Design the rear end shield of a sealed servo motor, which centres a holding brake on one side and a fixed ball bearing on the other. From the housing's rear face as datum, the housing offers a 160 mm bore and four M8 threads at radius 88 mm on the diagonals; the 48 N m brake's flange, 140 mm across and 7 mm thick, seats on the datum plane with four M6 screws at radius 63 mm on the axes, and a hub turns inside it with 0.5 mm clearance. The 30 x 62 x 16 bearing lies 8 to 24 mm behind the datum, pulled forward with up to 300 N and clamped from the rear at 6.7 kN by a 61.95 mm nose whose four M3 screws enter at 32 mm, radius 36.5 mm, on the diagonals, while a cover with an 84 mm seat lands at 25 mm with four M5 screws at radius 62 mm, also on the diagonals; 2,000 a year, at about 120 °C.

Brake and bearing must share one axis, so both seats are turned in a single A356 casting. The brake's M6 screws in 6.6 mm holes would let it sit 0.3 mm off centre, out of 0.5 mm available. I bore the spigot to 140.04 mm as a register, which holds it within 0.02 mm at nominal sizes.

The bearing seat is 62 H7 and ends at a shoulder 8 mm thick with a 52 mm bore, which takes both the clamp force and any pull on the shaft. Keeping bearing and brake this close leaves little aluminium to grow between them.

The dish is 17 mm thick, so the brake's threads end blind about 2 mm short of the outside. Ears carry the M8 screws and bosses the M5. An 83.94 mm neck, 7 mm high, centres the cover. Spigot and neck each have a 2 mm O-ring groove, and the cast sides lean 3° to leave the die.

The part in CadQuery (millimetres):

```python
"""Rear shield."""

import math
import cadquery as cq

PITCH = {3: 0.5, 4: 0.7, 5: 0.8, 6: 1.0, 8: 1.25, 12: 1.75, 20: 1.5, 30: 1.5}
CLEAR = {3: 3.4, 4: 4.5, 5: 5.5, 6: 6.6, 8: 9}
DRILL_POINT, DRILL_PAST = 140, 3  # tap drills go three pitches past the thread
LEAD_IN = 0.5
CORD_GROOVE = 2.65
DIAGONALS = (45, 135, 225, 315)
FLANGE_T = 18
TIE_R = 88
TIE_SINK_D = 15
HOUSING_L = 340
BORE = 160
HOUSING_END = -FLANGE_T - HOUSING_L
SPIGOT_D = BORE - 0.04
SPIGOT_H = 8
SPIGOT_ROOT = 157
GROOVE_AT = 2
REAR_BEARING, REAR_BEARING_X = (30, 62, 16), -366  # 6206
BRAKE_FLANGE_D = 140
BRAKE_SCREW_R = 63
BRAKE_SEAT = BRAKE_FLANGE_D + 0.04  # the rear shield's register, which centres the field body round the turning hub
SHIELD_D, SHIELD_RIM, SHIELD_DISH_D, SHIELD_T = 186, 11, 142, 17
SHIELD_EAR, SHIELD_EAR_H, SHIELD_HUB_D, SHIELD_HUB_H, SHIELD_BOSS = 12, 18, 108, 25, 8
NECK_H, NECK_ROOT = 7, 81  # the spigot under the cover
CAST_DRAFT, SPOT_FACE = 3, 2
COVER_SEAT = 84
COVER_SCREW_R = 62
CARRIER_SCREW_R = 36.5
DEPTH = {3: 7, 4: 9, 5: 13, 6: 11}  # of tapped holes
SHIELD_L, SHIELD_FLOOR = SHIELD_HUB_H + NECK_H, HOUSING_END - REAR_BEARING_X


def polar(r, angle):
    return r * math.cos(math.radians(angle)), r * math.sin(math.radians(angle))


def circle_of(r, angles=DIAGONALS):
    return [polar(r, a) for a in angles]


def lean(height, draft):
    return height * math.tan(math.radians(draft))


BRAKE_SCREWS = circle_of(BRAKE_SCREW_R, (0, 90, 180, 270))
CARRIER_SCREWS = circle_of(CARRIER_SCREW_R)


def groove(root, z):
    return (
        cq.Workplane("XY", origin=(0, 0, z))
        .circle(root / 2 + 2)
        .circle(root / 2)
        .extrude(CORD_GROOVE)
    )


def tapped_hole(d, depth):
    """A blind thread at its major diameter, and the tap drill's hole beyond it."""
    core, floor = round(d - PITCH[d], 1), -depth - DRILL_PAST * PITCH[d]
    return (
        cq.Workplane("XZ")
        .polyline([
            (0, 0),
            (d / 2, 0),
            (d / 2, -depth),
            (core / 2, -depth),
            (core / 2, floor),
            (0, floor - lean(core / 2, 90 - DRILL_POINT / 2)),
        ])
        .close()
        .revolve(360, (0, 0, 0), (0, 1, 0))
        .val()
    )


def from_below(z):
    return cq.Workplane(cq.Plane(origin=(0, 0, z), xDir=(1, 0, 0), normal=(0, 0, -1)))


def from_above(z):
    return cq.Workplane("XY", origin=(0, 0, z))


def shield_body():
    """The cast outside of the rear shield: dished disc, four ears, hub and four bosses."""
    hub = SHIELD_HUB_D / 2
    section = (
        cq.Sketch()
        .polygon([
            (0, 0),
            (SHIELD_D / 2, 0),
            (SHIELD_D / 2 - lean(SHIELD_RIM, CAST_DRAFT), SHIELD_RIM),
            (SHIELD_DISH_D / 2, SHIELD_T),
            (hub + lean(SHIELD_HUB_H - SHIELD_T, CAST_DRAFT), SHIELD_T),
            (hub, SHIELD_HUB_H),
            (0, SHIELD_HUB_H),
            (0, 0),
        ])
        .vertices(cq.selectors.BoxSelector((1, 1, -1), (SHIELD_D, SHIELD_T + 1, 1)))
        .fillet(3)
    )
    disc = cq.Workplane("XZ").placeSketch(section).revolve(360, (0, 0, 0), (0, 1, 0))
    ears = (
        cq.Workplane("XY")
        .polarArray(TIE_R - 10, 45, 360, 4)
        .slot2D(20 + 2 * SHIELD_EAR + 1, 2 * SHIELD_EAR + 1)
        .extrude(SHIELD_EAR_H, taper=CAST_DRAFT)
    )
    bosses = (
        cq.Workplane("XY")
        .polarArray(COVER_SCREW_R - 8, 45, 360, 4)
        .slot2D(16 + 2 * SHIELD_BOSS + 2, 2 * SHIELD_BOSS + 2)
        .extrude(SHIELD_HUB_H, taper=CAST_DRAFT)
    )
    return disc.union(ears).union(bosses)


spigot = (
    cq.Workplane("XY")
    .circle(SPIGOT_D / 2)
    .circle(BRAKE_SEAT / 2)
    .extrude(-SPIGOT_H)
    .faces("<Z").edges(cq.selectors.RadiusNthSelector(1)).chamfer(1)
    .faces("<Z").edges(cq.selectors.RadiusNthSelector(0)).chamfer(LEAD_IN)
)
neck = (
    cq.Workplane("XY", origin=(0, 0, SHIELD_HUB_H))
    .circle((COVER_SEAT - 0.06) / 2)
    .extrude(NECK_H)
    .edges(">Z").chamfer(LEAD_IN)
)

shield = (
    shield_body()
    .union(spigot)
    .union(neck)
    .copyWorkplane(from_above(SHIELD_L))
    .pushPoints([(0, 0)])
    .cboreHole(REAR_BEARING[1] - 10, REAR_BEARING[1], SHIELD_L - SHIELD_FLOOR)
    .faces(">Z").edges(cq.selectors.RadiusNthSelector(0)).chamfer(1)
    .cut(groove(SPIGOT_ROOT, -GROOVE_AT - CORD_GROOVE))
    .cut(groove(NECK_ROOT, SHIELD_HUB_H + GROOVE_AT))
)

cover_hole = tapped_hole(5, DEPTH[5])
carrier_hole = tapped_hole(3, DEPTH[3])
brake_hole = tapped_hole(6, DEPTH[6])
shield = (
    shield
    .copyWorkplane(from_above(SHIELD_EAR_H))
    .pushPoints(circle_of(TIE_R))
    .cboreHole(CLEAR[8], TIE_SINK_D, SPOT_FACE)
    .copyWorkplane(from_above(SHIELD_HUB_H))
    .pushPoints(circle_of(COVER_SCREW_R))
    .cutEach(lambda loc: cover_hole.moved(loc), useLocalCoords=True)
    .copyWorkplane(from_above(SHIELD_L))
    .pushPoints(CARRIER_SCREWS)
    .cutEach(lambda loc: carrier_hole.moved(loc), useLocalCoords=True)
    .copyWorkplane(from_below(0))
    .pushPoints(BRAKE_SCREWS)
    .cutEach(lambda loc: brake_hole.moved(loc), useLocalCoords=True)
)

result = shield
```
